This bracket holds a servo by its foot, and a robot arm uses it in three places: 6,000 a year.

Datum is the middle of the bracket's underside, with x across the servo's pitch axis and y along it. The servo's foot is four lugs, each 4.8 mm deep along y and 6.8 mm wide at 1 mm above its end. Their outer faces lie at y = ±16 mm, with an M2 nut behind each hole at x = ±8. The foot ends 2.5 mm below those holes, and the servo's body starts 1.3 mm above them.

Underneath, one of the three lies on a thrust bearing's washer (22.3 x 42.9 mm) and, inside that, on 2 mm of shims over a servo horn with four M2 threads on a 16 mm circle, and its cap screws (heads 3.8 x 2 mm) go in from above. The other two end a stack of spacers, with M2 screws coming up at (±8, ±8) into 4 mm nuts. Another bracket swings past the outside, with cheeks 41 mm apart near its pivot and 40.4 mm where they pass the foot's screws. The servo can pull with 1.5 N m about its pitch axis.

One piece for both uses saves a mould, so the 3 mm web has both hole patterns. Each of the eight holes has a hexagon pocket, 4.1 mm across flats, over a 1.4 mm floor. It holds a nut against turning, and equally takes a 3.8 mm cap head.

Four lugs grip the foot with 0.1 mm of play on each side. Their holes lie 4.5 mm up, which puts the end of the foot 2 mm above the underside. That is lower than the web's top, so shallow pockets let the foot in and keep the servo low.

At 1.5 N m each screw carries 1,500 / 16 / 2 = 47 N. On the 1.4 mm floor of a lug's counterbore that is 17 MPa, safe in PC. The counterbores leave the heads only 0.5 mm proud of the lugs, so that 39 mm over all passes between cheeks 40.4 mm apart there, with 0.7 mm to spare on each side.

It is moulded, with two slides for the holes in the lugs.

The part in FreeCAD (millimetres):

```python
"""Flat bracket. Its four lugs take the foot of a servo."""

import math
import FreeCAD as App
import Part
from FreeCAD import Vector

GRID = 8  # hole grid of horns, brackets and spacers
M2_HOLE = 2.2
M2_SINK = 4.2  # counterbore for an M2 cap head
NUT_POCKET_AF = 4.1
DRAFT = 0.6
SLOPE = math.tan(math.radians(DRAFT))
SIDES = (-1, 1)
SERVO_FOOT = 38.5
FLANGE = 16  # flange faces from the middle plane, and their edges from the axis
FLANGE_DEPTH = 4.8
FLANGE_BLOCK = 6.8
FOOT_HOLE = 36
FRAME_HALF, FRAME_LONG = 12.5, 19  # half sizes of webs and spacers
WEB_T, WEB_FLOOR = 3, 1.4  # the floor lies under the nut pockets
OPENING_D, OPENING_W, OPENING_L = 8, 6, 9.6
LUG_HOLE_Z, LUG_TOP, LUG_FLOOR, LUG_WALL_H, LUG_R, FLAT_CHAMFER = 4.5, 8, 1.5, 4.5, 2, 1.8
LUG_PLAY = 0.1  # on each side of the servo
NOTCH_W, NOTCH_DEPTH = 3, 1  # between the lugs
LUG_OUTLINE = [(12.4, 5.5), (10, LUG_TOP), (6.5, LUG_TOP), (4.5, 6), (4, LUG_WALL_H)]
SERVO_RISE = LUG_HOLE_Z + FOOT_HOLE  # a flat bracket's face to its servo's axis
HORN_HOLES = [(GRID, 0), (0, GRID), (-GRID, 0), (0, -GRID)]
STACK_HOLES = [(sx * GRID, sy * GRID) for sx in SIDES for sy in SIDES]
FLAT_HOLES = HORN_HOLES + STACK_HOLES


def mirrored(points):
    """An outline from its half on +x, which runs upward."""
    return points + [(-x, y) for x, y in points[::-1]]


def polygon(points):
    return Part.Face(Part.makePolygon(points + points[:1]))


def cable_opening():
    slot = Part.makeBox(OPENING_W, OPENING_L, WEB_T, Vector(-OPENING_W / 2, -OPENING_L / 2, 0))
    slot = slot.makeFillet(0.5, [e for e in slot.Edges if abs(e.CenterOfMass.z - WEB_T / 2) < 0.01])
    # the seam of the cylinder lies inside the slot
    middle = Part.makeCylinder(OPENING_D / 2, WEB_T).rotated(Vector(0, 0, 0), Vector(0, 0, 1), 90)
    return slot.fuse(middle).removeSplitter()


def lug_holes(places, face, thickness, sink):
    """Counterbored M2 holes through a lug on +y."""
    holes = []
    for d, depth in ((M2_HOLE, thickness + 0.3), (M2_SINK, sink)):
        for x, z in places:
            holes.append(Part.makeCylinder(d / 2, depth, Vector(x, face, z), Vector(0, -1, 0)))
    return holes[0].multiFuse(holes[1:]).removeSplitter()


def flat_bracket_holes():
    """What goes in from +y: the lugs' holes, and the notch between them."""
    holes = lug_holes([(s * GRID, LUG_HOLE_Z) for s in SIDES], FRAME_LONG, FRAME_LONG - FLANGE, FRAME_LONG - FLANGE - LUG_FLOOR)
    notch = Part.makeBox(NOTCH_W, NOTCH_DEPTH, LUG_WALL_H, Vector(-NOTCH_W / 2, FRAME_LONG - NOTCH_DEPTH, 0))
    return holes.fuse(notch)


lug = [(FRAME_HALF, 0), (FRAME_HALF, FLAT_CHAMFER), *LUG_OUTLINE]
inside = [(FLANGE + LUG_PLAY, WEB_T), (FLANGE + LUG_PLAY + (LUG_TOP - WEB_T) * SLOPE, LUG_TOP)]
holes = flat_bracket_holes()

side = polygon([Vector(x, -FRAME_LONG, z) for x, z in mirrored(lug)])
bracket = side.extrude(Vector(0, 2 * FRAME_LONG, 0))
lug_edges = [e for e in bracket.Edges if abs(e.CenterOfMass.y) < 0.01 and e.CenterOfMass.z > LUG_HOLE_Z + 0.01]
bracket = bracket.makeFillet(LUG_R, lug_edges)

room = polygon([Vector(-FRAME_HALF, y, z) for y, z in mirrored(inside)])
bracket = bracket.cut(room.extrude(Vector(2 * FRAME_HALF, 0, 0)))

# for the servo's lugs
width = 2 * (FRAME_HALF - GRID + 2 * LUG_PLAY) + FLANGE_BLOCK
depth = FLANGE_DEPTH + 2 * LUG_PLAY
height = WEB_T - (SERVO_RISE - SERVO_FOOT - 2 * LUG_PLAY)
for sx in SIDES:
    for sy in SIDES:
        x, y = sx * FRAME_HALF, sy * (FLANGE - FLANGE_DEPTH / 2)
        bracket = bracket.cut(Part.makeBox(width, depth, height, Vector(x - width / 2, y - depth / 2, WEB_T - height)))
bracket = bracket.removeSplitter()

end_edges = [
    e for e in bracket.Edges
    if abs(e.CenterOfMass.z) < 0.01 and abs(abs(e.CenterOfMass.y) - FRAME_LONG) < 0.01
]
bracket = bracket.makeChamfer(FLAT_CHAMFER - 0.01, end_edges)

bracket = bracket.cut(holes).cut(holes.mirror(Vector(0, 0, 0), Vector(0, 1, 0)))
bracket = bracket.cut(cable_opening())

corner = NUT_POCKET_AF / 2 / math.cos(math.radians(30))
for x, y in FLAT_HOLES:
    bracket = bracket.cut(Part.makeCylinder(M2_HOLE / 2, WEB_T, Vector(x, y, 0)))
    nut = polygon([
        Vector(x + corner * math.cos(math.radians(a)), y + corner * math.sin(math.radians(a)), WEB_FLOOR)
        for a in range(0, 360, 60)
    ])
    bracket = bracket.cut(nut.extrude(Vector(0, 0, WEB_T - WEB_FLOOR)))

result = bracket.removeSplitter()
Part.show(result)
```
